Air at 5.5 bar in this part carries one corner of a floating granite slab. It stands on a round steel base plate, 190 mm across, and is closed by an aluminium top plate 168 mm across. Taking the joint face with that plate as datum, the plate's spigot is 140.8 mm in diameter and 3 mm deep, and an O-ring of 142 x 2 mm seals round it. Six M5 screws on a 156 mm circle reach 8 mm down.

Inside, a 134 mm disc moves up and down and rocks slightly, and a well hangs 43 mm below the datum. Two air connections, G1/8 with hexagons of up to 14 mm, leave at right angles. If the slab is off, the whole air force pulls on the screws. 160 a year.

A steel ring can be welded gas-tight to the base, so I turn it from S235 tube: 168 mm outside, 140 mm bore, 46 mm high. The bore leaves 3 mm round the disc, and the height leaves 3 mm under the well.

The 14 mm wall is set by what its top face must hold, not by pressure, which gives only 0.55 × 70/14 = 2.75 MPa. From the inside come a 141 mm register, a seal recess 1.55 mm deep that squeezes the O-ring by 0.45 mm, and six M5 threads. With the slab off, each screw takes about 1.5 kN.

Both ports sit at mid-height on 18 mm spot faces, so the hexagons seat flat. The screws are turned 15° away from them. Seal face, register and holes are cut after welding, which would distort them.

The part in CadQuery (millimetres):

```python
"""Chamber. It stands on the base plate at z = 0; the joint face with the top plate is at z = 46.

The inlet port faces +x; the port on +y leads to a separate air tank.
"""

import cadquery as cq

CONE = 0.3  # height of a 118 degree drill point, in diameters
PORT_D = 9.73
PORT_DRILL = 12
SCREW_D = 5
SCREW_CORE = 4.2
CAN_D, CHAMBER_BORE, CHAMBER_H = 168, 140, 46
REGISTER_D = 141
REGISTER_H = 5
SEAL_D = 146.6
SEAL_DEPTH = 1.55
SPOT_D, SPOT_DEPTH = 18, 0.7
RING_PCD, RING_SCREWS, RING_START, RING_TAP, RING_DRILL = 156, 6, 15, 10, 14


def drilled(d, depth, tap, tap_depth):
    """A blind hole downward from the origin, with the drill's point and a tapped part."""
    return (
        cq.Workplane("XZ")
        .polyline(
            [
                (0, 0),
                (tap / 2, 0),
                (tap / 2, -tap_depth),
                (d / 2, -tap_depth),
                (d / 2, -depth),
                (0, -depth - CONE * d),
            ]
        )
        .close()
        .revolve(360, (0, 0), (0, 1))
    )


def sleeve(outside, bore, length):
    return cq.Workplane("XY").circle(outside / 2).circle(bore / 2).extrude(length)


def side_port(angle, reach, z):
    """A port that looks outward from the z axis."""
    seat = cq.Workplane("YZ", origin=(reach, 0, z))
    spot = seat.circle(SPOT_D / 2).extrude(2 * SPOT_DEPTH)
    bore = seat.circle(PORT_D / 2).extrude(-2 * PORT_DRILL)
    return spot.union(bore).rotate((0, 0, 0), (0, 0, 1), angle)


chamber = (
    sleeve(CAN_D, CHAMBER_BORE, CHAMBER_H)
    .faces(">Z")
    .workplane(origin=(0, 0, CHAMBER_H))
    .circle(REGISTER_D / 2)
    .cutBlind(-REGISTER_H)
    .faces(">Z")
    .workplane(origin=(0, 0, CHAMBER_H))
    .circle(SEAL_D / 2)
    .cutBlind(-SEAL_DEPTH)
)

screw_hole = drilled(SCREW_CORE, RING_DRILL, SCREW_D, RING_TAP).val()
chamber = chamber.cut(
    cq.Workplane("XY", origin=(0, 0, CHAMBER_H))
    .polarArray(RING_PCD / 2, RING_START, 360, RING_SCREWS)
    .eachpoint(lambda loc: screw_hole.moved(loc), True)
)

for angle in (0, 90):
    chamber = chamber.cut(side_port(angle, CAN_D / 2 - SPOT_DEPTH, CHAMBER_H / 2))

result = chamber
```
